Needed: the rear wall of the gear case in a robot's upper arm. It closes an oil room and carries three motors. Datum: the forearm's axis and the case's joint face; coordinates in mm across the axis.

- Case: round, 284 across, centred at (0, 10), with six M8 threads (−10°, 55°, 140°, 190°, 228°, 312°) and two 8 mm pins (20°, 212°) on a 131 radius.
- Bearing 6003 (35 outside, 10 wide) at (0, 0).
- Bearing 6303 (47 outside, 14 wide) at (−23.2, 80.7), up to 4.3 kN sideways.
- Motors at (−66.3, 39.1), (60.6, 35.0) and (0, −70): 8.5 kg and 294 long each, spigot 60 × 8, an O-ring 66 × 2.5 in the flange that seals on this part, four M8 on 110 from 75°, 55° and 45°. Each is shifted to set its mesh. The largest pinion is 42 over its teeth.
- Gears run 4 mm inside the joint face.
- Oil is filled and drained from behind.
- A cable bracket needs two M6 threads, at (62, −82) and (62, −66).
- 400 a year.

Every interface is a hole or a shallow seat in a flat disc, so the part is milled from precision-machined 6061 plate, which comes flat enough to need no facing. The bearing load allows it: 4.3 kN on 47 × 14 mm is 6.5 MPa.

The deeper bearing sets the thickness. It takes 14 mm, a relief behind it 1 mm, and 5 mm must remain to keep the oil in, which makes 20 mm.

Both bearings are seated from the joint side. The motors are seated from behind, in bores of 61 mm and 9 mm depth, so their 60 mm spigots can move into mesh. A 46 mm opening under each lets the 42 mm pinion pass.

The six case screws are sunk 9 mm, so their heads lie below the motors' face. Two M20 × 1.5 threads take the oil plugs. The drain lies at (−64, −94), as low as the lowest motor's flange and the case's wall allow; 30 mm higher, about half a litre would stay behind with the forearm level. Its lower edge stands 20 mm above the floor of the oil room, which is 266 mm across and 72 mm long, so 0.13 litre still stays. At an oil change the forearm is therefore raised 20 degrees: the oil runs back against the plate, and about 0.04 litre is left to be sucked out through the thread with a hose. The motor threads go right through into the oil room, so their screws go in with sealing compound. The rim's edges are broken 0.4 mm.

The part in FreeCAD (millimetres):

```python
"""Motor plate. z runs forward along the forearm's axis: the joint face lies at z = -136, the motors' face at z = -156."""

import math

import FreeCAD as App
import Part
from FreeCAD import Vector

O = (0, 0)
SEATED = 0.012  # the interference of a bearing's ring, on its journal and in its housing
LEAD_IN = 0.5
EDGE_BREAK = 0.4  # on the cut edges that a hand meets
DRILL_POINT = 0.182  # length of a 140 degree point, in diameters


def bore(points, d, start, end):
    return [Part.makeCylinder(d / 2, abs(end - start), Vector(*p, start), Vector(0, 0, end - start)) for p in points]


def cone(points, d, end_d, start, end):
    return [Part.makeCone(d / 2, end_d / 2, abs(end - start), Vector(*p, start), Vector(0, 0, end - start)) for p in points]


def tapped(points, d, start, end, pitch):
    way = math.copysign(1, end - start)
    core, under = d - pitch, end + way * 2 * pitch
    return bore(points, d, start, end) + bore(points, core, end, under) + cone(points, core, 0, under, under + way * DRILL_POINT * core)


def reamed(points, d, start, end):
    way = math.copysign(1, end - start)
    core, under = d - 0.06, end + way
    return bore(points, d, start, end) + bore(points, core, end, under) + cone(points, core, 0, under, under + way * DRILL_POINT * (d - 0.2))


def seat(points, d, start, end):
    """A fine bore with a lead-in."""
    way = math.copysign(1, end - start)
    return bore(points, d, start, end) + cone(points, d + 2 * LEAD_IN, d, start, start + way * LEAD_IN)


def polar(radius, angle, about=O):
    return (about[0] + radius * math.cos(math.radians(angle)), about[1] + radius * math.sin(math.radians(angle)))


def ring_of(d, count, first=0, about=O):
    return [polar(d / 2, first + 360 * k / count, about) for k in range(count)]


def centres(a, b):
    return a[0] * (a[1] + b[1]) / 2


# gears: module, teeth
WRIST_PINION, ROLL_WHEEL, TILT_WHEEL = (1, 14), (1, 106), (1, 126)
TUBE_PINION, TUBE_WHEEL = (1.5, 14), (1.5, 98)
# bearings: outside diameter, width
IDLER_4_BALL, BALL_17 = (47, 14), (35, 10)
MOTOR_SPIGOT, MOTOR_CIRCLE, MOTOR_SCREW = 60, 110, 8
MOTOR_FLOAT = 1
OIL_PLUG = 20  # with a bonded seal, on machined faces
TIE_SCREWS = [(-14, 0), (-30, 0)]
CASE_END = -136
WRIST_MOTOR_FACE = -156
CASE_DIAMETER = 284
SHAFT_CENTRES, TUBE_CENTRES, ROLL_CENTRES = centres(WRIST_PINION, TILT_WHEEL), centres(TUBE_PINION, TUBE_WHEEL), centres(WRIST_PINION, ROLL_WHEEL)
IDLER_4_ANGLE = 106
IDLER_4 = polar(TUBE_CENTRES, IDLER_4_ANGLE)
MESH_ANGLE = {4: 224, 5: 30, 6: 270}
WRIST_MOTORS = {4: polar(ROLL_CENTRES, MESH_ANGLE[4], IDLER_4), 5: polar(SHAFT_CENTRES, MESH_ANGLE[5]), 6: polar(SHAFT_CENTRES, MESH_ANGLE[6])}
MOTOR_TURN = {4: 30, 5: 10, 6: 0}
MOTOR_SCREWS = [p for n, at in WRIST_MOTORS.items() for p in ring_of(MOTOR_CIRCLE, 4, 45 + MOTOR_TURN[n], at)]
PLATE_CENTRE = (0, 10)
PLATE_SCREWS = [polar(131, a, PLATE_CENTRE) for a in (-10, 55, 140, 190, 228, 312)]
PLATE_DOWELS = [polar(131, a, PLATE_CENTRE) for a in (20, 212)]
CASE_PLUGS = [(25, 112), (-64, -94)]  # oil fill and drain of axis 4; the drain lies as low as the lowest motor's flange and the case's wall allow
ELBOW_TIE = (62, -96)
ELBOW_TIE_SCREWS = [polar(x, -90, ELBOW_TIE) for x, _ in TIE_SCREWS]

MOTOR_PLATE_CUTS = [
    *bore(PLATE_SCREWS, 15, WRIST_MOTOR_FACE, WRIST_MOTOR_FACE + 9),
    *seat(WRIST_MOTORS.values(), MOTOR_SPIGOT + MOTOR_FLOAT, WRIST_MOTOR_FACE, WRIST_MOTOR_FACE + 9),
    *bore(WRIST_MOTORS.values(), 46, CASE_END, WRIST_MOTOR_FACE + 8),
    *seat([O], BALL_17[0] - SEATED, CASE_END, CASE_END - BALL_17[1]),
    *bore([O], 28, CASE_END - BALL_17[1], CASE_END - 12),
    *seat([IDLER_4], IDLER_4_BALL[0] - SEATED, CASE_END, CASE_END - IDLER_4_BALL[1]),
    *bore([IDLER_4], 38, CASE_END - IDLER_4_BALL[1], CASE_END - IDLER_4_BALL[1] - 1),
    *bore(PLATE_SCREWS, 9, CASE_END, WRIST_MOTOR_FACE + 8),
    *reamed(PLATE_DOWELS, 8, CASE_END, CASE_END - 11),
    *bore(MOTOR_SCREWS, MOTOR_SCREW, WRIST_MOTOR_FACE, CASE_END + 3),
    *bore(CASE_PLUGS, OIL_PLUG, WRIST_MOTOR_FACE, CASE_END + 3),
    *tapped(ELBOW_TIE_SCREWS, 6, WRIST_MOTOR_FACE, WRIST_MOTOR_FACE + 12, 1),
]

plate = Part.makeCylinder(CASE_DIAMETER / 2, CASE_END - WRIST_MOTOR_FACE, Vector(*PLATE_CENTRE, WRIST_MOTOR_FACE))
plate = plate.makeChamfer(EDGE_BREAK, [e for e in plate.Edges if len(e.Vertexes) == 1])
for tool in MOTOR_PLATE_CUTS:
    plate = plate.cut(tool)

result = plate
Part.show(result)
```
